Between neighbouring drums of a pipette's counter, this pinion passes on the carry and locks the upper drum the rest of the time. It runs on a fixed Ø2 axle, 9.8 mm from the drums' axis. Heights are from the lower drum's underside, and the pinion has the room from 0.80 to 6.56. The lower drum is Ø14.6 up to 4.5. It has two carry teeth, 18° apart, from 2.9 to 5.64, with a gap in the drum between them down to 2.9. The upper drum has a ring of 20 teeth from 5.7 to 6.9, and above that it is plain. All teeth are module 0.7, shifted by -0.3 on the drums. Each pass must turn the upper drum 36°. The drums can float by 0.24 mm, loads are light, and there is no oil. Two go in each pipette, 40,000 a year.

Two of the upper drum's 20 teeth are 36°, so each pass must move the pinion by two teeth. I give it eight: four long ones and four short ones in turn. Two long teeth rest on the lower drum and can't turn until the gap comes round. The short ones end 0.4 mm above the drum and the long ones 0.4 mm above the gap's floor, more than the 0.24 mm of float.

With so few teeth I shift them outward by 0.3 module, which thickens their roots and matches the drums. The hub is Ø4.27 and the bore Ø2.2, which leaves a wall of 1 mm. The length is 5.64.

PA6 runs dry on the steel axle and against the drums. Both end faces run on their neighbours, so neither may carry a gate. The mould fills through a thin web in the bore, which is then drilled out.

CAD program (CadQuery, mm):

```python
"""Pinion. Four long teeth ride on the lower drum and lock the pinion between carries.

z = 0 is the pinion's lower end, 0.86 above the lower drum's underside. WHEEL_Z and PINION_Z are heights in the pipette.
"""

from math import acos, cos, pi, radians, sin, tan
import cadquery as cq

WHEEL_Z = 45.2
WHEEL_PITCH = 5.7
DRUM_H = 4.5
MODULE = 0.7
PINION_TEETH = 8
SHIFT = 0.3
BACKLASH = 0.14
GEAR_W, LOCK_W, END_PLAY, RUN = 1.2, 1.2, 0.06, 0.2
TOOTH_GAP = 0.4
WHEEL_H = WHEEL_PITCH - END_PLAY
AXLE_D = 2
PINION_Z = WHEEL_Z + WHEEL_PITCH + GEAR_W - TOOTH_GAP - WHEEL_H


def gear_tooth(teeth, shift, tip_r, height):
    """One involute tooth along +x, from the centre out."""
    pitch_r, pressure = MODULE * teeth / 2, radians(20)
    base_r = pitch_r * cos(pressure)
    half = (MODULE * (pi / 2 + 2 * shift * tan(pressure)) - BACKLASH / 2) / (2 * pitch_r) + tan(pressure) - pressure
    flank = []
    for k in range(5):
        r = base_r + (tip_r - base_r) * k / 4
        roll = acos(min(base_r / r, 1))
        flank.append((r * cos(half - tan(roll) + roll), r * sin(half - tan(roll) + roll)))
    other = [(x, -y) for x, y in flank]
    return (
        cq.Workplane("XY")
        .moveTo(0, 0)
        .lineTo(*other[0])
        .spline(other[1:], includeCurrent=True)
        .threePointArc((tip_r, 0), flank[-1])
        .spline(flank[-2::-1], includeCurrent=True)
        .close()
        .extrude(height)
    )


def root_radius(teeth, shift):
    return MODULE * (teeth / 2 - 1.25 + shift)


tip_r = MODULE * (PINION_TEETH / 2 + 1 + SHIFT) - 0.05
drum_top = WHEEL_Z + DRUM_H - PINION_Z
pinion = cq.Workplane("XY").circle(root_radius(PINION_TEETH, SHIFT)).extrude(WHEEL_H)
for low, start in ((drum_top + TOOTH_GAP, 0), (drum_top - LOCK_W, 45)):
    tooth = gear_tooth(PINION_TEETH, SHIFT, tip_r, WHEEL_H - low).translate((0, 0, low))
    for k in range(PINION_TEETH // 2):
        angle = start + k * 360 / (PINION_TEETH // 2)
        pinion = pinion.union(tooth.rotate((0, 0, 0), (0, 0, 1), angle))
bore = cq.Workplane("XY").circle((AXLE_D + RUN) / 2).extrude(WHEEL_H)

result = pinion.cut(bore)
```
